This shell closes the top and both sides of a tabletop gas stove, catches boil-over and carries the pan support, with up to 150 N on it. Measured from the burner's axis and the table, the support ends in a 198 mm square rim with 34 mm corners that stands 106 mm high and must not turn; inside an 80 mm radius its dish hangs down to 100 mm. The shell's sides are joined to rails and to a rear panel, all with outer faces 148.8 mm either side of the axis: the rails stand flat from 35 to 45 mm high, and the rear panel's back face lies at 170.5 mm. A front panel leaning 30 degrees, its outer face 196.5 mm ahead at a height of 61.5 mm, slips over the shell with 299 mm inside width and its roof at 105.2 mm. Expect salt, fat and daily wiping; 100,000 are needed a year.

The shell has to be stiff, washable and cheap, so it is one drawing in 0.5 mm stainless 430, with both sides and a 10 mm rear lip, trimmed and pierced afterwards. That leaves no seam where liquid collects.

A well 2 mm deep, 270 x 306 mm, surrounds a raised seat. In the seat a recess 2.5 mm deep, 203 mm square at its mouth and 200 mm at its floor, leaves the support's rim about 1 mm of play each side, and its corners stop the support from turning. A 170 mm opening lets the dish hang through.

Well and seat have walls sloping 62 degrees from vertical and 3 mm creases, which suits drawing. The sides end at 34.5 mm, so they lap the rails' flat by 10 mm for spot welds. The front edge stops 1.8 mm behind the front panel's outer face. About 1 mm of gap remains, so the shell backs the panel under a hard push.

The model, in CadQuery:

```python
"""Top."""

from math import radians, tan
import cadquery as cq

WIDTH, TOP_Z, BOTTOM_Z, REAR_Y = 300, 105, 14.5, 171
SHEET, PLAY = 0.5, 0.2
HALF = WIDTH / 2 - SHEET - PLAY
FOLD_R, REAR_R, CHIN_R = 3, 8, 20
SIDE_Z = BOTTOM_Z + CHIN_R
WELL, WELL_DEPTH = (270, 306, 44), 2
SEAT, SEAT_Z = (228, 228, 48), 108.5
NEST, NEST_Z = (203, 203, 36.5), SEAT_Z - 2.5  # square recess that keeps the pan support from turning
OPENING_D, LEDGE = 170, 2
BUTT = 1.8  # the top ends so close behind the front that it backs it against a hard push
LEAN, KNOB_Y, KNOB_Z = 30, -196.5, 61.5
FRAME_Z = 111


def rounded(width, height, radius):
    """A rectangle with rounded corners."""
    return cq.Sketch().rect(width, height).vertices().fillet(radius)


def face_y(z):
    return KNOB_Y + (z - KNOB_Z) * tan(radians(LEAN))


def creases(form, width, height):
    """The level edges within a centred rectangle."""
    x, y = width / 2 + 0.5, height / 2 + 0.5
    box = cq.selectors.BoxSelector((-x, -y, 0), (x, y, FRAME_Z), boundingbox=True)
    return form.edges(box).filter(lambda e: e.BoundingBox().zlen < 0.1)


def top_form():
    """The outside of the top as it leaves the draw die."""
    front_y = face_y(SIDE_Z)
    form = (
        cq.Workplane("XY", origin=(0, front_y, SIDE_Z - 3))
        .box(2 * HALF, REAR_Y - front_y, TOP_Z - SIDE_Z + 3, centered=(True, False, False))
        .edges("|Z and >Y")
        .fillet(REAR_R)
        .faces(">Z")
        .edges("not <Y")
        .fillet(FOLD_R)
    )
    well = cq.Workplane("XY", origin=(0, 0, TOP_Z)).placeSketch(rounded(*WELL)).extrude(-WELL_DEPTH, taper=62)
    seat = (
        cq.Workplane("XY", origin=(0, 0, TOP_Z - WELL_DEPTH))
        .placeSketch(rounded(*SEAT))
        .extrude(SEAT_Z - TOP_Z + WELL_DEPTH, taper=62)
    )
    form = form.cut(well).union(seat)
    form = creases(form, WELL[0], WELL[1]).fillet(FOLD_R)

    rim = cq.Solid.makeCone(  # sunk rim of the opening
        OPENING_D / 2 + 2, OPENING_D / 2 + 8, SEAT_Z - NEST_Z + LEDGE, pnt=cq.Vector(0, 0, NEST_Z - LEDGE)
    )
    nest = cq.Workplane("XY", origin=(0, 0, SEAT_Z)).placeSketch(rounded(*NEST)).extrude(NEST_Z - SEAT_Z, taper=30)
    form = form.cut(cq.Workplane(obj=rim)).cut(nest)
    return creases(form, NEST[0], NEST[1]).fillet(1.5)


# sides and rear lip
outline = (
    cq.Workplane("YZ")
    .polyline([
        (face_y(SIDE_Z) + BUTT, SIDE_Z),
        (REAR_Y - REAR_R, SIDE_Z),
        (REAR_Y - REAR_R, TOP_Z - 10),
        (REAR_Y + 1, TOP_Z - 10),
        (REAR_Y + 1, FRAME_Z),
        (face_y(FRAME_Z) + BUTT, FRAME_Z),
    ])
    .close()
    .extrude(WIDTH, both=True)
)
opening = cq.Workplane("XY").circle(OPENING_D / 2).extrude(FRAME_Z)

top = top_form().faces("<Z or <Y").shell(-SHEET).intersect(outline).cut(opening)

result = top
```
